One wrist joint of a treatment robot has a depth camera above its circuit board, and this cap encloses the space between housing and camera lid. With z along the joint's axis, the housing's 76.2 mm rim crosses the axis at z 30.2 and rises 16° towards 0°, with 2.2 mm of seal on it. Four M2.5 pillars end at z 49.2 on a 60.6 mm circle, at 45° and every 90°. The 76 mm lid sits at z 63.5, with three 2.5 mm thread-forming screws on a 54 mm circle at 90°, 210° and 330°. A 4.5 mm camera cable leaves at 0°, z 55, in a bush for a 6.5 mm hole; a 10 mm wide P-clip for an 8 mm cable sits at 50°, z 45, 45 mm from the axis, slanted 30°, its 3.9 mm tapping screw 12 mm to one side. Oil and wiping; 300 a year.

In a mould, the side pad and the camera cable's hole would each need a moving core. For 300 a year I sinter the cap in PA12 and paint it.

The wall is 1.9 mm on a 76 mm outside. At the seam it swells to an 80 mm bead, rebated inside to cover the rim with 0.6 mm of play and press on the seal.

Four lugs, 3.3 mm thick, rest on the pillars. The three for the lid are 7 mm deep, with 2.1 mm pilot holes. They stand at other angles, so a screwdriver passes them to reach the lower screws.

The clip gets a flat 20 × 14 mm pad grown out of the wall, with a 3 mm pilot hole. Two cheeks, 2 mm high and 10.4 mm apart, keep it from turning when the cable pulls.

The part in FreeCAD (millimetres):

```python
"""Camera cap of the joint J5: a round wall with a bead along its slanted seam, a pad for the tool cable's clip, and lugs for the pillars and the lid."""

import math
import FreeCAD as App
import Part
from FreeCAD import Vector

CLEAR = {2: 2.4, 2.5: 2.9, 3: 3.4, 4: 4.5, 5: 5.5, 6: 6.6, 8: 9}
SEAM_TILT = 16  # the cap's seam rises towards the port
PILLARS = (45, 135, 225, 315)
GASKET_GAP = 2.2
SKIRT_PLAY = 0.6
BOARD = 1.6
CAP_DRAFT = 0.6  # of the skirt


class Wrist:
    """J4 to J6."""
    sleeve_r = 38.1
    seam_z, skirt, bead_r, bead_h = 28.4, 1.8, 40, 5.5
    cap_r, cap_z, cap_wall = 38.3, 55, 1.9
    pillar_r, pillar_d, recess = 30.3, 2.5, 2.5
    seat_top = -7
    pillars = (35, 10, 8)


j = Wrist  # sizes that follow from those above
j.reader_z = j.seat_top + j.pillars[0]
j.board_z = j.reader_z + BOARD + j.pillars[1]
j.boss_z = j.board_z + BOARD + j.pillars[2]
CAMERA_CAP_Z = 63.5
CAMERA_CAP_R = 38
CAMERA_LID_SCREW_R, CAMERA_LID_SCREWS = 27, (90, 210, 330)
CAMERA_CABLE_Z = 55
CAMERA_CABLE_HOLE = 6.5
CLIP_REACH = 12
CLIP_WIDE = 10
TOOL_CLIP_R, TOOL_CLIP_TURN, TOOL_CLIP_Z, TOOL_CLIP_SLANT = 45, 50, 45, 30  # the tool cable's clip: distance from the axis, angle, height and slant
CLIP_PAD, CLIP_PAD_X, CLIP_CHEEK, CLIP_PILOT = (20, 14, 3), -8, (8, 2), (3, 7.6)  # its pad, the cheeks that keep it from turning, and the hole for its screw

X, Y, Z = Vector(1, 0, 0), Vector(0, 1, 0), Vector(0, 0, 1)


def around(r, angles, z=0):
    """Places on a bolt circle, facing +z."""
    return [App.Placement(Vector(), App.Rotation(Z, a)) * App.Placement(Vector(r, 0, z), App.Rotation())
            for a in angles]


def radial(r, angles, z):
    """Places on a cylinder, facing outward."""
    return [at * App.Placement(Vector(), App.Rotation(Y, 90)) for at in around(r, angles, z)]


def below_seam(j, above=0):
    """The space under the slanted plane of a cap's seam."""
    space = Part.makeBox(200, 200, 100, Vector(-100, -100, -100))
    return space.rotated(Vector(), Y, -SEAM_TILT).translated(Vector(0, 0, j.seam_z + above))


TOOL_CLIP = radial(TOOL_CLIP_R, [TOOL_CLIP_TURN], TOOL_CLIP_Z)[0] * App.Placement(Vector(), App.Rotation(Z, TOOL_CLIP_SLANT))


def drill(at, d, depth):
    """A hole down from a place."""
    return Part.makeCylinder(d / 2, depth, Vector(0, 0, -depth)).transformed(at.toMatrix())


def skirt_cone(j, r):
    """A drafted cone that has the radius r where the seam is highest."""
    low, high = j.seam_z - j.bead_r / 2, j.seam_z + j.bead_r / 2
    lean = math.tan(math.radians(CAP_DRAFT))
    at = j.seam_z + j.bead_r * math.tan(math.radians(SEAM_TILT))
    return Part.makeCone(r + (at - low) * lean, r + (at - high) * lean, high - low, Vector(0, 0, low))


def cap_bead(j):
    """The bead along a cap's seam, still solid."""
    bead = skirt_cone(j, j.bead_r).common(below_seam(j, j.bead_h)).Solids[0]
    top = max(bead.Faces, key=lambda f: f.CenterOfMass.z)
    return bead.makeFillet(0.8 * (j.bead_r - j.cap_r), top.Edges)


def cap_rebate(j):
    """The room in the bead for the housing's rim and the gasket."""
    return skirt_cone(j, j.sleeve_r + SKIRT_PLAY).common(below_seam(j, j.skirt + GASKET_GAP))


def clip_pad():  # z = 0 lies under the clip
    length, width, corner = CLIP_PAD
    depth = TOOL_CLIP_R / 3
    pad = Part.makeBox(length, width, depth, Vector(CLIP_PAD_X - length / 2, -width / 2, -depth))
    pad = pad.makeFillet(corner, [e for e in pad.Edges if e.BoundBox.ZLength > depth / 2])
    x = -CLIP_REACH - CLIP_CHEEK[0] / 2
    gap = CLIP_WIDE + 0.4
    cheeks = Part.makeBox(CLIP_CHEEK[0], width, CLIP_CHEEK[1], Vector(x, -width / 2, 0))
    cheeks = cheeks.cut(Part.makeBox(CLIP_CHEEK[0], gap, CLIP_CHEEK[1], Vector(x, -gap / 2, 0)))
    return pad.fuse(cheeks.Solids).removeSplitter()


def lug(length, width, height):
    """A bar along +x with a round end about the origin."""
    w = width / 2
    end = Part.Arc(Vector(0, w, 0), Vector(-w, 0, 0), Vector(0, -w, 0)).toShape()
    sides = Part.makePolygon([Vector(0, -w, 0), Vector(length, -w, 0), Vector(length, w, 0), Vector(0, w, 0)])
    return Part.Face(Part.Wire([end] + sides.Edges)).extrude(Vector(0, 0, height))


inside = CAMERA_CAP_R - j.cap_wall
cap = Part.makeCylinder(CAMERA_CAP_R, CAMERA_CAP_Z)
cap = cap.fuse(cap_bead(j)).fuse(clip_pad().transformed(TOOL_CLIP.toMatrix())).removeSplitter()
cap = cap.cut(below_seam(j))
cap = cap.cut(Part.makeCylinder(inside, CAMERA_CAP_Z))
cap = cap.cut(cap_rebate(j))

lugs = []
for r, angles, low, high in ((j.pillar_r, PILLARS, j.boss_z, j.cap_z - j.recess), (CAMERA_LID_SCREW_R, CAMERA_LID_SCREWS, CAMERA_CAP_Z - 7, CAMERA_CAP_Z)):
    room = Part.makeCylinder(inside + 1, high - low, Vector(0, 0, low))
    for at in around(r, angles, low):
        lugs.append(lug(20, 7, high - low).transformed(at.toMatrix()).common(room))
cap = cap.fuse(lugs).removeSplitter()

holes = [drill(at, CLEAR[j.pillar_d], CAMERA_CAP_Z - j.boss_z) for at in around(j.pillar_r, PILLARS, CAMERA_CAP_Z)]
holes += [drill(at, 2.1, 7) for at in around(CAMERA_LID_SCREW_R, CAMERA_LID_SCREWS, CAMERA_CAP_Z)]
holes += [drill(at, CAMERA_CABLE_HOLE, j.cap_wall + 1) for at in radial(CAMERA_CAP_R, [0], CAMERA_CABLE_Z)]
holes.append(drill(TOOL_CLIP * App.Placement(X * -CLIP_REACH, App.Rotation()), *CLIP_PILOT))
cap = cap.cut(holes)

result = cap.removeSplitter()
Part.show(result)
```
